- Head of a corded 180 mm polisher. It houses greased bevel gears and a spindle lock, and lets the motor's air out. 60,000 a year.
- Datum: motor axis (X, rearward) crosses spindle axis (Z, up).
- Below, Z −20: cover with 53.5 mm spigot, 2.5 mm high; four M4 screws at X, Y ±21.3.
- Inside: 51.2 mm crown gear; needle bearing, 12 mm outside, Z −1 to 7.
- Lock pin at X −13.2: 5.85 mm thick below Z 7, 4.85 mm above. Its 10.5 mm spring stands at Z 10, under an oval cap, 26 × 15 mm, centred at X −9, with 4.5 mm travel.
- Behind, X 42: bearing plate. Its 38 mm hub reaches X 35.3, its 32 mm bearing ring X 35. Four 4.2 mm screws at Y ±24.5, Z 33.5 and Y ±29, Z −28.6.
- Sides: front handle on M8 screws at X 25.5, seated at Y ±40.2. 16 Nm tries to swing it.
- Air arrives above and below the hub.

The gears need bearing seats that stay put, and the volume pays for a die, so this is an A380 casting with walls of about 3 mm.

- **Two ways in.** The gear room opens downwards and the bearing and air passages open rearwards, so cores can draw out both ways on 1.5 to 2° of draft.
- **Machined where it matters.** The split face and rear face carry 0.5 mm of stock. The spigot bore, 38 mm hub bore and needle seat (11.96 mm, a press fit) are cut afterwards.
- **Lock pin guide.** A 6 mm bore steps to 5 mm at Z 7. The step stops the pin's shoulder, and 14 mm of total length carries its side load.
- **Handle pads.** Each 16 mm pad has flanks that close in at 15° over the last 4.5 mm. A handle squeezed onto them tightens and cannot swing. The M8 threads are 14.5 mm deep.
- **Air.** Two slots above the head and one below let the air out forwards.

The part in FreeCAD (millimetres):

```python
"""Gear case."""

import math
import FreeCAD as App
import Part
from FreeCAD import Vector

DRAFT = 0.7
CAST_DRAFT = 2
STOCK = 0.5
X, Y, Z = Vector(1, 0, 0), Vector(0, 1, 0), Vector(0, 0, 1)
SIDES = (-1, 1)
NEEDLE = (8, 12, 8)
NEEDLE_SEAT = NEEDLE[1] - 0.04
NEEDLE_Z = -1
SPLIT_Z = -20
COVER_REAR = 33
SPIGOT_D = 53.5
SPIGOT_TOP = -17.5
COVER_SCREWS = [(x * 21.3, y * 21.3) for x in SIDES for y in SIDES]
COVER_TAP = 10.5
HEAD_PLAN = [(-30, -6, 6), (-29.4, 1, 13), (-27.6, 5, 20), (-24, 7.5, 25), (-18, 9.5, 28), (-10.5, 11, 29.2), (-3, 12, 29.6), (4, 13, 29.9), (11, 14.5, 30.4), (17, 17.5, 31.8), (22, 20.6, 33.3), (28, 22, 34.4), (35, 22.9, 35.2)]  # x, top, half width
HEAD = [(x, 2 * SPLIT_Z - top, top, half, 4.6) for x, top, half in HEAD_PLAN]
RIDGE = [(-26, -4, 4.5, 6, 3), (-21, -4, 10.6, 12, 3), (-12, -4, 13.4, 16.5, 3.2), (-2, -4, 15.2, 20, 3.4), (8, -4, 16.8, 22.5, 3.6), (16, -4, 17.8, 24, 3.6), (23, -4, 18.4, 25, 3.6)]
ARROW, ARROW_RISE = [(-10, 3.2), (3, 3.6), (3, 2.6), (9, 4.3), (3, 6), (3, 5), (-10, 4.6)], 0.7  # y, z; the way the spindle turns
FLANGE_X = 34
CASE_REAR = 42
FLANGE = (-38.5, 38.5, 38.5, (2.7, 3.8))
CASE_SCREWS = [(s * y, z) for s in SIDES for y, z in ((24.5, 33.5), (29, -28.6))]
CASE_SCREW_X = 37
LUG_D = 10.4
BROW_X, BROW_LEAN = 25, 15
CASE_VENTS = [(0, 26, 31, 4.6), (0, 32.3, 24, 3), (0, -29, 34, 6)]  # y, z, width, height
FRONT_BEARING_X, HUB_SPIGOT_D = 35, 38
HANDLE_X, BOSS_Y, BOSS_D, BOSS_THREAD = 25.5, 40.2, 16, 14.5
BUTTON_X = -9
BUTTON_AXES = (13, 7.5)
BUTTON_SLOPE = 8
RIM_TOP = 17.2
BUTTON_UP = Vector(-math.tan(math.radians(BUTTON_SLOPE)), 0, 1)
LOCK_X = -13.2
LOCK_BORE = 6
LOCK_STEM_BORE = 5
LOCK_GUIDE = -4
LOCK_STOP = 7
WELL_Z = 10
TONGUE_H = 4.5
WEDGE_ANGLE = 15


def post(d, length, at, way, draft=DRAFT):
    """A round boss or core pin, d across at its start, that narrows by the draft."""
    if not draft:
        return Part.makeCylinder(d / 2, length, Vector(at), way)
    return Part.makeCone(d / 2, d / 2 - length * math.tan(math.radians(draft)), length, Vector(at), way)


def polygon(points):
    """A flat face with its corners at the points."""
    corners = [Vector(p) for p in points]
    return Part.Face(Part.makePolygon(corners + corners[:1]))


def block(width, height, r, length, at, way, draft=CAST_DRAFT):
    """A bar along X or Z from a rounded rectangle, that narrows by the draft."""
    x, y, step = width / 2, height / 2, length * math.tan(math.radians(draft))
    wide = polygon([(x, r - y, 0), (-x, r - y, 0), (step - x, r - y, length), (x - step, r - y, length)]).extrude(Y * (height - 2 * r))
    tall = polygon([(r - x, -y, 0), (r - x, y, 0), (r - x, y - step, length), (r - x, step - y, length)]).extrude(X * (width - 2 * r))
    corners = [
        Part.makeCone(r, r - step, length, Vector(), Z, 90)
        .rotated(Vector(), Z, angle)
        .translated(Vector(sx * (x - r), sy * (y - r), 0))
        for angle, sx, sy in ((0, 1, 1), (90, -1, 1), (180, -1, -1), (270, 1, -1))
    ]
    bar = wide.fuse([tall, *corners]).removeSplitter()
    across = Y if way.x else X
    bar.Placement = App.Placement(Vector(at), App.Rotation(across, way.cross(across), way, "ZXY"))
    return bar


def slab(xs, ys, zs):
    return Part.makeBox(*(abs(b - a) for a, b in (xs, ys, zs)), Vector(min(xs), min(ys), min(zs)))


def beyond(at, way):
    """All the room on one side of a plane, the side that way points to."""
    room = Part.makeBox(300, 300, 300, Vector(-150, -150, 0))
    room.Placement = App.Placement(Vector(at), App.Rotation(Z, Vector(way)))
    return room


def section(x, bottom, top, half, n):
    """An oval across X (n: 2 an ellipse, 5 nearly square; a pair for above and below)."""
    mid, tall, points = (bottom + top) / 2, (top - bottom) / 2, []
    steps = range(-8, 25)  # on past the top (0) and the bottom (16), so that the two halves meet smoothly
    for k in steps:
        s, c = math.sin(k * math.pi / 16), math.cos(k * math.pi / 16)
        power = n[c < 0] if isinstance(n, tuple) else n
        r = (abs(s) ** power + abs(c) ** power) ** (-1 / power)
        points.append(Vector(x, -half * r * s, mid + tall * r * c))
    curve = Part.BSplineCurve()
    curve.interpolate(Points=points, Parameters=[float(k) for k in steps])
    curve.segment(0, 16)
    near = curve.toShape()
    return Part.Wire([near, near.mirror(Vector(), Y)])


def skin(rows, wall=0):
    """A smooth body through the rows, or the room that lies a wall inside it."""
    sections = []
    for k, (x, *sizes, n) in enumerate(rows):
        a, b = rows[max(k - 1, 0)], rows[min(k + 1, len(rows) - 1)]
        inset = [way * wall * math.hypot(1, (b[i] - a[i]) / (b[0] - a[0])) for i, way in ((1, 1), (2, -1), (3, -1))]
        sections.append(section(x, *(size + step for size, step in zip(sizes, inset)), n))
    return Part.makeLoft(sections, True, False, False, 8)


def flange(x0, x1, inset0=0, inset1=0):
    """The outline that gear case, bearing plate and motor housing share, with its two upper screw lugs."""
    bottom, top, half, n = FLANGE
    plate = skin([(x, bottom + inset, top - inset, half - inset, n) for x, inset in ((x0, inset0), (x1, inset1))])
    lugs = [Part.makeCone(LUG_D / 2 - inset0, LUG_D / 2 - inset1, x1 - x0, Vector(x0, y, z), X) for y, z in CASE_SCREWS if z > 0]
    return plate.fuse(lugs).removeSplitter()


def lobe(d, length, half, draft, wedge):
    """A bar across Y that is round in front and runs back along X, growing with the draft; its flanks close in over the last wedge of each end."""
    rise = math.tan(math.radians(draft))
    side = -half - 1
    top, bottom = Vector(0, side, d / 2), Vector(0, side, -d / 2)
    rear_top = Vector(length, side, d / 2 + rise * length)
    rear_bottom = Vector(length, side, -d / 2 - rise * length)
    outline = Part.Wire([
        Part.LineSegment(top, rear_top).toShape(),
        Part.LineSegment(rear_top, rear_bottom).toShape(),
        Part.LineSegment(rear_bottom, bottom).toShape(),
        Part.Arc(bottom, Vector(0.1 - d / 2, side, 0), top).toShape(),
    ])
    bar = Part.Face(outline).extrude(Y * (2 * (half + 1)))
    for s in SIDES:
        bar = bar.common(beyond((0, s * half, 0), (math.tan(math.radians(DRAFT)), -s, 0)))
        for flank in SIDES:
            bar = bar.common(beyond((0, s * (half - wedge), flank * d / 2), (rise, -s * math.tan(math.radians(WEDGE_ANGLE)), -flank)))
    return bar


def tapped(d, core, thread, at, way, pitch):
    return [post(d, thread, at, way, 0), post(core, thread + 2 * pitch, at, way, 0)]


def lock_guide(r, width, height):
    """An arched slot about the spindle, 20 degrees long between the centres of its round ends."""
    step = height * math.tan(math.radians(CAST_DRAFT))
    outer, inner = r + width / 2, r - width / 2
    profile = polygon([(inner, 0, 0), (inner - step, 0, height), (outer + step, 0, height), (outer, 0, 0)])
    arch = profile.revolve(Vector(), Z, 20).rotated(Vector(), Z, 170)
    end = Part.makeCone(width / 2, width / 2 + step, height, Vector(r, 0, 0), Z, 180)
    ends = [
        end.rotated(Vector(), Z, 190),
        end.rotated(Vector(r, 0, 0), Z, 180).rotated(Vector(), Z, 170),
    ]
    return arch.fuse(ends).removeSplitter().translated(Vector(0, 0, LOCK_GUIDE))


def gear_dome(bottom, r, fillet):
    """The turned room for the crown wheel, with a rounded shoulder."""
    foot, rim = Vector(0, 0, bottom), Vector(r, 0, bottom)
    shoulder, peak = Vector(r - 0.7, 0, 4), Vector(0, 0, 8.5)
    down, up = (rim - shoulder).normalize(), (peak - shoulder).normalize()
    inward, angle = (down + up).normalize(), down.getAngle(up) / 2
    start = shoulder + up * (fillet / math.tan(angle))
    middle = shoulder + inward * (fillet / math.sin(angle) - fillet)
    end = shoulder + down * (fillet / math.tan(angle))
    outline = Part.Wire([
        Part.LineSegment(foot, peak).toShape(),
        Part.LineSegment(peak, start).toShape(),
        Part.Arc(start, middle, end).toShape(),
        Part.LineSegment(end, rim).toShape(),
        Part.LineSegment(rim, foot).toShape(),
    ])
    return Part.Face(outline).revolve(Vector(), Z, 360)


def gear_chamber():
    """The room that the slide from below forms, less the cored bosses of the needle bearing and the lock pin."""
    bottom, r = SPLIT_Z - STOCK, SPIGOT_D / 2 - 0.3
    # the pin's guide reaches down inside the crown's teeth, and ends above the circlip's lugs
    guide = lock_guide(-LOCK_X - 0.5, 9, NEEDLE_Z - LOCK_GUIDE + 11)
    return (
        gear_dome(bottom, r, 6)
        .fuse(block(22, 31, 5, 40, (19, 0, bottom), Z, 1.5).common(beyond((8, 0, 11.5), (0.28, 0, -1))))
        .fuse(block(14, 55, 3, 30, (10, 0, bottom), Z, 1.5).common(skin(HEAD, 3)))
        .removeSplitter()
        .cut(post(17, 12, (0, 0, NEEDLE_Z), Z, -CAST_DRAFT))
        .cut(guide)
        .fuse(post(NEEDLE[1] - 0.8, NEEDLE[2], (0, 0, NEEDLE_Z), Z, CAST_DRAFT))
        .fuse(post(LOCK_STEM_BORE - 0.4, LOCK_STOP - LOCK_GUIDE, (LOCK_X, 0, LOCK_GUIDE), Z, CAST_DRAFT))
        .removeSplitter()
    )


def case_pockets():
    """What the core from behind forms: the way for the pinion, air ducts with their slots, screw holes and lightening pockets."""
    rear = CASE_REAR + STOCK
    hub = post(HUB_SPIGOT_D - 2.4, rear - 27, (rear, 0, 0), -X, 1.5)
    for angle in (45, 135, 225, 315):  # four pads are left to hold the bearing's outer ring
        hub = hub.cut(block(7, 5, 1.5, rear - 27, (rear, 17, 0), -X, -1.5).rotated(Vector(), X, angle))
    room = post(HUB_SPIGOT_D - 0.6, rear - FRONT_BEARING_X - 0.3, (rear, 0, 0), -X, CAST_DRAFT).fuse(hub)
    room = room.fuse([post(6.5, 14, (rear, s * 17.8, 17.6), -X, CAST_DRAFT) for s in SIDES]).removeSplitter()
    for y, z, width, height, front in [(0, 0, 34, 20, 19), (0, 28.6, 35, 13.6, BROW_X + 6), (0, -28.5, 40, 13, CASE_SCREW_X), *((s * 28.5, 0, 13, 40, CASE_SCREW_X) for s in SIDES),
                                       *((s * y, *rest) for s in SIDES for y, *rest in ((27.5, -11.5, 7.5, 9, 25), (24, -14.5, 13, 6.4, 26), (26, 10.5, 7.5, 9, 24)))]:
        room = room.fuse(block(width, height, min(width, height) * 0.45, rear - front, (rear, y, z), -X)).removeSplitter()
    for y, z, width, height in CASE_VENTS:
        front = BROW_X - 1 if z > 0 else FLANGE_X
        room = room.fuse(block(width - 0.5, height - 0.5, 1, 8 if z > 0 else 4, (front, y, z), X, -CAST_DRAFT))
    return room.fuse([post(4.5, rear - CASE_SCREW_X, (CASE_SCREW_X, y, z), X, -CAST_DRAFT) for y, z in CASE_SCREWS]).removeSplitter()


def cover_leads():
    return [post(3.2, COVER_TAP + 3.5, (x, y, SPLIT_Z - STOCK), Z, 1.5) for x, y in COVER_SCREWS]


def boss_leads():
    return [post(6.4, BOSS_THREAD + 3, (HANDLE_X, s * (BOSS_Y + 1), 0), Y * -s, 1.5) for s in SIDES]


def oval(grow, z, sloping=False):
    """The lock button's outline, seen from above."""
    up = BUTTON_UP if sloping else Z
    centre = Vector(BUTTON_X, 0, z)
    ellipse = Part.Ellipse(
        centre + Y.cross(up) * (BUTTON_AXES[0] + grow),
        centre + Y * (BUTTON_AXES[1] + grow),
        centre,
    )
    return Part.Wire([ellipse.toShape(start, start + math.pi) for start in (0, math.pi)])


def gear_case_casting():
    rear = CASE_REAR + STOCK
    arrow = (
        polygon([(-32, y, z) for y, z in ARROW])
        .extrude(X * 8)
        .common(skin(HEAD).translated(Vector(-ARROW_RISE, 0, 0)))
    )
    brow = skin([(BROW_X - 2, 0, 37, 23, 3.4), (FLANGE_X + 1, 0, 37.6, 23.6, 3.4)]).common(
        beyond((BROW_X, 0, 22), (1, 0, -math.tan(math.radians(BROW_LEAN))))
    )
    return (
        skin(HEAD)
        .fuse([skin(RIDGE), arrow])
        .common(beyond((0, 0, SPLIT_Z - STOCK), Z))
        .fuse(flange(FLANGE_X, rear, 0.3))
        .fuse(brow)
        .fuse(lobe(BOSS_D, rear - HANDLE_X, BOSS_Y, 1.5, TONGUE_H).translated(Vector(HANDLE_X, 0, 0)))  # pads for the loop handle
        .fuse(Part.makeLoft([oval(3.4, 5), oval(2.4, RIM_TOP - 0.7, True), oval(1.7, RIM_TOP, True)], True, True))
        .removeSplitter()
        .cut(Part.makeLoft([oval(0.3, WELL_Z), oval(0.7, RIM_TOP + 3)], True, True))
        .cut([post(LUG_D + 0.4, 16, (CASE_SCREW_X, y, z), -X, -1.5) for y, z in CASE_SCREWS])
        .cut([gear_chamber(), case_pockets(), *cover_leads(), *boss_leads()])
        .removeSplitter()
    )


case = (
    gear_case_casting()
    .cut(slab((-40, COVER_REAR + 0.5), (-45, 45), (SPLIT_Z - 1, SPLIT_Z)))
    .cut(slab((CASE_REAR, 50), (-50, 50), (-50, 50)))
    .cut(post(SPIGOT_D, SPIGOT_TOP - SPLIT_Z + 0.5, (0, 0, SPLIT_Z), Z, 0))
    .cut(post(NEEDLE_SEAT, NEEDLE[2] + 1, (0, 0, NEEDLE_Z), Z, 0))
    .cut(post(LOCK_STEM_BORE, 15, (LOCK_X, 0, 0), Z, 0))
    .cut(post(LOCK_BORE, LOCK_STOP - LOCK_GUIDE + 1, (LOCK_X, 0, LOCK_STOP), -Z, 0))
    .cut(post(HUB_SPIGOT_D, 10, (FRONT_BEARING_X, 0, 0), X, 0))
)
for x, y in COVER_SCREWS:
    case = case.cut(tapped(4, 3.3, COVER_TAP, (x, y, SPLIT_Z), Z, 0.7))
for s in SIDES:
    case = case.cut(tapped(8, 6.8, BOSS_THREAD + 1, (HANDLE_X, s * (BOSS_Y + 1), 0), Y * -s, 1.25))

result = case.removeSplitter()
Part.show(result)
```
